At each end of a toy's walking shaft a crank rocks that side's legs. Distances are outward from the gearbox's outer face.
- Shaft: a hexagon 3.3 mm across flats lacking one corner, ending at 1.9 mm. Both ends have the same section.
- Bearing: a 6.2 mm bore, free for the crank's hub to 0.9 mm inside the face.
- Link: from 2.3 to 4.3 mm, with a slot 3.2 mm wide, loaded with up to 12 N.
- Fork of the front leg: from 4.5 to 6.5 mm, with a slot 3.2 mm wide, up to 15 N. It pivots 22.9 mm from the shaft and must swing 10.8° each way.
- The two sides move half a turn apart.
- 80 rpm, greased; 200,000 a year.

The swing sets the throw: 22.9 × sin 10.8° = 4.3 mm. One pin of 3 mm serves both link and fork, with 0.2 mm of play in their slots. At its root the bending is 15 × 3.4 + 12 × 1.2 = 65 N mm, or about 25 MPa, which acetal carries. The pin runs on 2 mm past the fork.

The missing corner of the hexagon lies square to the throw. Turned over for the other end of the shaft, the same crank then points the opposite way, so one moulding gives the half turn between the sides and can't be fitted wrongly.

A 12 mm disc, 2 mm thick, just covers the pin's foot and stays 0.2 mm clear of the link. Behind it a 6 mm hub runs in the bearing. The hole goes right through, 3 mm long, and is a press fit.

CAD program (CadQuery, mm):

```python
"""Walking crank. Z points outward from the toy's middle; the gearbox's outer face lies at Z = 15.5."""

from math import cos, radians, sin, sqrt, tan
import cadquery as cq

PLAY = 0.2
SHAFT_FLATS = 3.3
SHAFT_GRIP = 0.08
CRANK, POSTURE_CRANK, CRANK_PIN, CRANK_JOURNAL, CRANK_DISC = 4.3, 3.9, 3, 6, 12
JOURNAL_Z = 14.6
CRANK_Z, LINK_Z, LEVER_Z, LAYER = 15.6, 17.8, 20, 2  # where crank, link and lever start


def polar(radius, angle):
    return (radius * cos(radians(angle)), radius * sin(radians(angle)))


def hexagon(flats, angle=0):
    return [polar(flats / sqrt(3), angle + 60 * k) for k in range(6)]


def shaft_section(grow=0):
    """A hexagon without its corner at -X: whatever is pressed on goes on in one position only."""
    corners = hexagon(SHAFT_FLATS + grow)
    return [*corners[4:], *corners[:3]]


def shaft_hole(z0, z1):
    """Pressed onto the end of a crankshaft, from z0."""
    corners = shaft_section(-SHAFT_GRIP)
    hole = cq.Workplane("XY", origin=(0, 0, z0)).polyline(corners).close().extrude(z1 - z0)
    lead_in = (
        cq.Workplane("XY", origin=(0, 0, z0))
        .polyline(corners).close()
        .offset2D(0.3 * tan(radians(40)), "intersection")
        .workplane(offset=0.3)
        .polyline(corners).close()
        .loft(ruled=True)
    )
    return hole.union(lead_in)


def journal(z0, z1):
    """Its end at z1 has a lead-in."""
    hub = cq.Workplane("XY", origin=(0, 0, z0)).circle(CRANK_JOURNAL / 2).extrude(z1 - z0)
    return hub.faces("<Z").chamfer(0.3)


def crank_pin(z0, z1, at):
    pin = cq.Workplane("XY", origin=(*at, z0)).circle(CRANK_PIN / 2).extrude(z1 - z0)
    return pin.faces(">Z").chamfer(0.25)


def make_crank(walks):
    """If it walks, its pin passes link and fork and runs on a layer beyond; if not, it is the crank of another shaft, and its pin ends flush with the link."""
    place, end = ((0, -CRANK), LEVER_Z + 2 * LAYER) if walks else ((POSTURE_CRANK, 0), LINK_Z + LAYER)
    return (
        cq.Workplane("XY", origin=(0, 0, CRANK_Z))
        .circle(CRANK_DISC / 2)
        .extrude(LINK_Z - PLAY - CRANK_Z)
        .union(journal(CRANK_Z, JOURNAL_Z))
        .union(crank_pin(LINK_Z - PLAY, end, place))
        .cut(shaft_hole(JOURNAL_Z, LINK_Z - PLAY))
    )


result = make_crank(True)
```
